An inductive switch tells a take-out robot that its traverse carriage has reached an end. It needs a holder on the carriage's front face. Sizes are x across that face from the beam's centreline, and height from the crosswise frame's underside.

- The face is 20 mm high, from 0 down to −20, and ends at x −82. It has two M4 threads, 9 mm deep, at x −76, heights −5 and −15.
- The switch is 17 × 17 × 28 mm and looks down, its sensing face at x −81, height −50. Two M3 screws pass through it 12 and 22 mm above that face and reach 7 mm beyond its back.
- Steel flags pass 2.5 mm below it.
- The carriage runs on a rail whose near side is at x −69.5 and whose top is at height −34. It passes beside the holder all along the traverse.
- Only the switch's weight and the carriage's jolts load it.
- 300 a year.

A flat plate does this: the switch hangs straight below the face that carries it, so nothing needs bending. It is laser-cut from 8 mm 6061-T6, then drilled and tapped in a jig. The thickness comes from the M3 screws, which get 7 mm of thread without nuts behind.

The plate is 20 mm wide, centred on the switch at x −81. Its inner edge, at −71, clears the rail by 1.5 mm, so it can't be much wider on that side. The carriage ends 1 mm beyond that line, so the two M4 clearance holes sit 5 mm inward, where there is metal to screw into. They lie above the switch, so both can be reached with the switch in place.

The lower edge stops at −44. That leaves the last 6 mm of the switch standing free, and the flag passes the sensing face without coming near the plate.

The part in build123d (millimetres):

```python
"""Switch bracket. Hangs the traverse's end switch on the saddle's front; y = 0 is the frame's underside."""

import math
from build123d import *

CLEAR = {3: 3.4, 4: 4.5, 5: 5.5, 6: 6.6, 8: 9, 10: 11, 16: 17.5}
SWITCH_HOLES = (12, 22)  # from its sensing face
FRAME_Z = 482
SWITCH_PLATE_T = 8
Z_SWITCH_X, Z_SWITCH_Z, Z_SWITCH_SCREWS = -81, 432, [(-76, 467), (-76, 477)]
Z = Vector(0, 0, 1)
CUT = Mode.SUBTRACT
ON_BASE = (Align.CENTER, Align.CENTER, Align.MIN)


def corner(before, at, after, radius):
    """Start, middle and end of the arc that rounds a corner."""
    back, on = (before - at).normalized(), (after - at).normalized()
    half = math.radians(back.get_angle(on)) / 2
    reach = radius / math.tan(half)
    return at + back * reach, at + (back + on).normalized() * (radius / math.sin(half) - radius), at + on * reach


def outline(*points):
    """A sketch through the points; a third number rounds that corner."""
    spots = [Vector(p[0], p[1]) for p in points]
    arcs = [corner(spots[k - 1], spots[k], spots[(k + 1) % len(spots)], p[2]) if len(p) > 2 else (spots[k],) for k, p in enumerate(points)]
    edges = []
    for last, arc in zip(arcs[-1:] + arcs, arcs):
        if (arc[0] - last[-1]).length > 1e-6:
            edges.append(Edge.make_line(last[-1], arc[0]))
        if len(arc) > 1:
            edges.append(Edge.make_three_point_arc(*arc))
    return Face(Wire(edges))


def rounded(x0, x1, y0, y1, r):
    return outline((x0, y0, r), (x1, y0, r), (x1, y1, r), (x0, y1, r))


def slab(sketch, start, end, on=Plane.XY, mode=Mode.ADD):
    """Extrudes a sketch, or several, between two heights over a plane."""
    faces = sketch if isinstance(sketch, list) else [sketch]
    extrude([on.offset(start) * face for face in faces], amount=end - start, dir=on.z_dir, mode=mode)


def boss(points, way, d, length, mode=Mode.ADD):
    with Locations(*[Plane(p, z_dir=way) for p in points]):
        Cylinder(d / 2, length, align=ON_BASE, mode=mode)


def drill(points, way, d, depth):
    boss(points, way, d, depth, CUT)


with BuildPart() as bracket:
    slab(rounded(Z_SWITCH_X - 10, Z_SWITCH_X + 10, Z_SWITCH_Z + 6 - FRAME_Z, 0, 2), 0, SWITCH_PLATE_T)
    drill([(x, z - FRAME_Z, 0) for x, z in Z_SWITCH_SCREWS], Z, CLEAR[4], SWITCH_PLATE_T)
    drill([(Z_SWITCH_X, Z_SWITCH_Z + z - FRAME_Z, 0) for z in SWITCH_HOLES], Z, 3, SWITCH_PLATE_T)

result = bracket.part
```
